This removable cover closes the leaning back of a mower's electrics box, carries its controls, and lets through the air of a fan rated at 64 m³/h while rain runs down it. Seen from outside, with the cover's middle as datum, the opening's surround is 612 mm wide and 224 high, with M5 threads at x 0, ±140 and ±280, y ±99; batteries stand 22 to 38 mm behind it from x −264 to 99. It must hold a stop button and a main switch with 22 mm necks, a 28 mm voltmeter, a 16 mm charging socket, four 12 mm breakers and an 8 mm aerial, some of them reaching nearly 50 mm inward, and 600 are made a year.

What lies behind the cover decides its layout. The deep units all go to the right of x 99, beside the batteries, with the stop button high on the right at x 210, y 55, where a hand finds it. Only the short aerial and its receiver sit in front of a battery.

The left half is free for air. Sixteen louvres, each 60 × 10 mm and 5 mm high, stand in two columns and open downward, so rain runs over them. Together they open about 2,500 mm². The fan's full 64 m³/h would pass them alone at 7 m/s; a grille in the box's far end lets in air too, so the real flow must be measured.

The sheet is 2 mm DC01, 611 × 220 mm, kept flat for the gasket. A turret punch suits it: it makes the round holes with standard tools and then forms the louvres last, so they are not crushed. Ten 5.5 mm holes take the screws.

The part in FreeCAD (millimetres):

```python
"""Box cover. z = 0 is its outer face."""

import FreeCAD as App
import Part
from FreeCAD import Vector

THIN = 2
CLEAR = {3: 3.4, 4: 4.5, 5: 5.5, 6: 6.6, 8: 9, 10: 11, 12: 13}  # clearance holes
PIN_PLAY = 0.3
FRAME_Y = 308
BOX_TOP = 471
BOX_BOTTOM = 248
BOX_H = BOX_TOP - BOX_BOTTOM
PANEL_SCREWS = [(x, y) for x in range(-280, 281, 140) for y in (-99, 99)]
LOUVRE, LOUVRE_AT, LOUVRE_PITCH, LOUVRE_COUNT = (60, 10, 5), (-130, 14), (76, 16), (2, 8)
BREAKERS = {"Circuit breaker": (135, 28, 80), "Alternator breaker": (135, 51, 80), "Charging breaker": (135, 74, 7), "Control breaker": (166, 28, 10)}  # where, and amperes
PANEL_UNITS = {"Stop": (210, 55, 22.3), "Switch": (135, -10, 22.3), "Meter": (256, 0, 28.4), "Socket": (215, -45, 16.2), **{name: (x, y, 12.3) for name, (x, y, amperes) in BREAKERS.items()}}
AERIAL_AT, AERIAL_NECK = (60, 20), 8


def outline(*corners):
    """A polygon."""
    points = [Vector(*corner) for corner in corners]
    return Part.Face(Part.makePolygon(points + points[:1]))


BOX_Y = FRAME_Y - THIN
COVER_SIZE = (2 * BOX_Y - 1, BOX_H - 3)


def louvre_hood():
    length, width, height = LOUVRE
    x, y = length / 2, width / 2
    side = outline((-x, -y, 0), (-x, y, 0), (-x, -y, height))
    front = outline((-x, -y, 0), (x, -y, 0), (x - height, -y, height), (height - x, -y, height))
    return side.extrude(Vector(length, 0, 0)).common(front.extrude(Vector(0, width, 0)))


hood = louvre_hood().Solids[0]
length, width = COVER_SIZE
cover = Part.makeBox(length, width, THIN, Vector(-length / 2, -width / 2, -THIN))

holes = [(x, y, CLEAR[5]) for x, y in PANEL_SCREWS]
holes += [*PANEL_UNITS.values(), (*AERIAL_AT, AERIAL_NECK + PIN_PLAY)]
cover = cover.cut([Part.makeCylinder(d / 2, THIN + 2, Vector(x, y, -THIN - 1)) for x, y, d in holes])

louvres = [
    Vector(
        LOUVRE_AT[0] + (i - (LOUVRE_COUNT[0] - 1) / 2) * LOUVRE_PITCH[0],
        LOUVRE_AT[1] + (j - (LOUVRE_COUNT[1] - 1) / 2) * LOUVRE_PITCH[1],
        0,
    )
    for i in range(LOUVRE_COUNT[0])
    for j in range(LOUVRE_COUNT[1])
]
cover = cover.multiFuse([hood.translated(at) for at in louvres]).removeSplitter()
cover = cover.cut([hood.translated(at - Vector(0, 0, THIN)) for at in louvres]).removeSplitter()

result = cover
Part.show(result)
```
